- An exhaust damper is set by hand and locked by a wing screw. This part stands between the screw's hub and the slotted plate that it clamps.
- Datum: the plate's front face. The plate is 2 thick, with an arc slot 6.2 wide at 24 radius, over 90 degrees.
- Behind the plate lies the damper's lever, 6 thick and tapped M6. The collar tube's surface comes as near as 17 behind the datum.
- The screw is M6 x 20, with a hub 13 across at its seat. It should use the lever's whole thread and stay clear of the tube.
- The part travels along the slot with the lever. From the slot's middle line, the plate is flat for 9 at the top and 10 at the side.
- Fingers tighten the screw with about 1 N m.
- Room air, 5 to 40 C. 200 a year.

The screw's length sets this part's length. Of its 20 mm, the plate takes 2 and the lever 6, so a 12 mm spacer brings the tip level with the lever's back. Without it the tip would stand 20 behind the plate's front face, and the tube is only 17 away when the lever is upright. The spacer also lifts the wings off the plate, which gives the fingers room.

- **Outside 16:** it bears on 4.9 of plate on each side of the slot, where the screw's own hub would have 3.4. It stays on the flat all along the arc, with 1 to spare at the top.
- **Bore 6.2:** a free fit on the M6 screw.

Finger torque clamps with about 830 N (1 N m / (0.2 x 6 mm)). Under the hub that is 8 MPa on 102 mm2, so strength decides nothing.

It is drilled and parted from 304 bar, which needs no coat that the screw could rub off, and then tumbled.

The part in FreeCAD (millimetres):

```python
"""Damper spacer."""

import FreeCAD as App
import Part
from FreeCAD import Vector

SPACER_D, SPACER_BORE, SPACER_L = 16, 6.2, 12

outside = Part.makeCylinder(SPACER_D / 2, SPACER_L)
bore = Part.makeCylinder(SPACER_BORE / 2, SPACER_L + 2, Vector(0, 0, -1))

result = outside.cut(bore)
Part.show(result)
```
